Design the moving front shell of a round floor robot. It feels a knock and works a switch on that side. The robot weighs 3.5 kg and runs at 0.3 m/s.

Datum: robot's centre on the floor, y forward, z up.
- Travel 3.5 mm backward.
- Its outside continues the body: radius 170 at z 14, leaning in 1.5°.
- Chassis wall behind: radius 162, up to z 55. Slots right through it: y 12.2 to 18 on both sides, floor z 35.8; 2.5 wide at x ±20, floor z 36.8; and 9.2 wide at x ±60, floor z 27.6.
- Deck underside z 69; fixed strip below, top z 18.8.
- The body's skirt ends at y 5.
- As the lid on the deck opens, its nose dips below z 69, within x ±63 and as far forward as y 153.
- Springs, 5.5 across, at x ±60, z 32, end at y 151.5 and push 1 to 1.8 N each.
- Switch levers wait at (±156.6, 14, 39.4).
- Infrared sensors, 12 × 8, at 15, 52, 90 and 128° from +x, centred on z 51, each facing outward.

200,000 a year.

A 2.4 mm ABS wall follows the body's cone from z 19 to a rim at 75.5. It stands about 5 mm off the chassis wall, so 3.5 mm of travel leaves a gap. A 2 mm flange at z 66.8 to 68.8 slides under the deck and keeps the bumper from lifting.

Everything else hangs from that flange and points down, so that the core forms it. Two hooks drop into the side slots. Their front faces rest on the slots' ends and stop the springs from pushing the bumper out; their rear faces strike the switch levers. Two ribs, 2.6 mm thick at the top and thinner below, run in the slots at x ±20. A glancing knock turns the bumper about them onto one switch. Pairs of ribs at x ±60 seat the springs.

The sensors look through 14 × 9 mm ports. They are cut along two directions only, right and ahead, for two slides in the injection mould. The upright ends have 0.6° of draft, so the mould's two halves form them without a third slide.

The model, in CadQuery:

```python
"""Bumper."""

import math
import cadquery as cq

DRAFT = 0.6  # on every face along a pull
WALL = 2.4  # shell, bumper and wells
CORNER_R = 1  # inside corners between walls
BODY_R, SKIRT_Z, LEAN = 170, 14, 1.5
DECK_Z = 71
CEILING = DECK_Z - 2
SEAM_Y = 5  # where the skirt ends and the bumper's gap begins
LID_A = 147
LID_B = 156.5
LID_Y = -4.5
LID_Z = 75
BUMPER_Y, BUMPER_Z, BUMPER_TOP = SEAM_Y + 4, 19, 75.5
FLANGE_Z = CEILING - 0.2
EYES, EYE_Z = (15, 52, 90, 128), 47  # wall sensor and three dock receivers, degrees from +x
HOOK_Y, HOOK_X, HOOK_Z = 18, 153, 36  # the hooks also strike the switches
GUIDE_X, GUIDE_Y, GUIDE_Z = 20, 156.5, 37  # the bumper skews about these ribs at a knock from the side
BUMP_SPRING_X = 60
BUMP_SPRING_Y = (134.5, 151.5)
BUMP_SPRING_Z = 32
FRONT_R = 162
FAR = 200  # beyond the body


def slope(rise, angle=DRAFT):
    return rise * math.tan(math.radians(angle))


def skin_r(z):
    return BODY_R - slope(z - SKIRT_Z, LEAN)


def polar(r, angle):
    return r * math.cos(math.radians(angle)), r * math.sin(math.radians(angle))


def drafted(x0, x1, y0, y1, z0, z1, angle=DRAFT):
    """A block, full size at level z0 and drawn in by the angle on its way to z1."""
    return (
        cq.Workplane("XY", origin=((x0 + x1) / 2, (y0 + y1) / 2, z0))
        .rect(x1 - x0, y1 - y0)
        .extrude(z1 - z0, taper=angle)
    )


def cone(r0, r1, z0, z1):
    return cq.Workplane(cq.Solid.makeCone(r0, r1, z1 - z0, cq.Vector(0, 0, z0)))


def behind_bumper():
    top = LID_Z + 1
    return (
        cq.Workplane("YZ")
        .polyline([(-FAR, BUMPER_Z), (BUMPER_Y, BUMPER_Z), (BUMPER_Y + slope(top - BUMPER_Z), top), (-FAR, top)])
        .close()
        .extrude(FAR, both=True)
    )


def eye_ports():
    """The wall sensor's port is cut straight to the right, the dock receivers' three straight ahead."""
    (_, y), *receivers = (polar(skin_r(EYE_Z) - 1, a) for a in EYES)
    ports = (
        cq.Workplane("YZ", origin=(FRONT_R - 8, y, EYE_Z + 4))
        .rect(14, 9)
        .extrude(FAR - (FRONT_R - 8))
        .edges("|X")
        .fillet(2)
    )
    for x, ahead in receivers:
        ports = ports.add(
            cq.Workplane("XZ", origin=(x, FAR, EYE_Z + 4))
            .rect(14, 9)
            .extrude(FAR + 12 - ahead)
            .edges("|Y")
            .fillet(2)
        )
    return ports.vals()


under, crown = FLANGE_Z - 2, BUMPER_TOP - 2

# wall, raised rim and the flange that slides under the deck
points = [
    (skin_r(BUMPER_Z), BUMPER_Z),
    (skin_r(BUMPER_TOP - 0.8), BUMPER_TOP - 0.8),
    (skin_r(BUMPER_TOP) - 0.8, BUMPER_TOP),
    (164.1, BUMPER_TOP),
    (163.3, BUMPER_TOP - 0.8),
    (162, FLANGE_Z),
    (130, FLANGE_Z),
    (130, under),
    (164, under),
    (164.6, crown),
    (skin_r(crown) - WALL, crown),
    (skin_r(BUMPER_Z) - WALL, BUMPER_Z),
]
profile = cq.Sketch().polygon(points + points[:1])
for corner, radius in ((points[5], CORNER_R), (points[9], 0.5), (points[10], 0.5)):
    profile = profile.vertices(cq.NearestToPointSelector((*corner, 0))).fillet(radius).reset()
bumper = (
    cq.Workplane("XZ")
    .placeSketch(profile)
    .revolve(360, (0, 0, 0), (0, 1, 0))
    .rotate((0, 0, 0), (0, 0, 1), -90)
)

# closes the rim's ends
end = drafted(163.5, 167, 0, BUMPER_Y + 2.4, under, crown + 0.5, 0)
bumper = bumper.union(end).union(end.mirror("YZ")).cut(behind_bumper())

flange = cq.Workplane("XY", origin=(0, 0, under))
bumper = bumper.cut(flange.center(0, LID_Y).ellipse(LID_A - 7, LID_B - 1.5).extrude(FLANGE_Z - under))
dip = [(64, 130), (64, 146.3), (54, 146.3), (40, 149.6), (20, 153.3), (8, 154.5)]
bumper = bumper.cut(  # the lid's nose dips here
    flange.polyline(dip + [(-x, y) for x, y in reversed(dip)]).close().extrude(FLANGE_Z - under)
)
for port in eye_ports():
    bumper = bumper.cut(cq.Workplane(port))

# hooks, guides and spring seats hang from the flange
inside = cone(BODY_R - 1, BODY_R - 1 - slope(crown + 0.5 - SKIRT_Z, LEAN), SKIRT_Z, crown + 0.5)
opening = cone(163, 163 + slope(crown - (FLANGE_Z - 1), 6), FLANGE_Z - 1, crown)
seat = BUMP_SPRING_Y[1] - slope(crown - BUMP_SPRING_Z)
for rib, foot in (
    ((HOOK_X, FAR, HOOK_Y - 2.6, HOOK_Y + slope(crown - HOOK_Z)), HOOK_Z),
    ((GUIDE_X - 1.3, GUIDE_X + 1.3, GUIDE_Y, FAR), GUIDE_Z),
    *[((BUMP_SPRING_X + x - 1.1, BUMP_SPRING_X + x + 1.1, seat, FAR), BUMP_SPRING_Z - 4) for x in (-2.3, 2.3)],
):
    body = drafted(*rib, crown, foot).intersect(inside).cut(opening)
    bumper = bumper.union(body).union(body.mirror("YZ"))

result = bumper
```
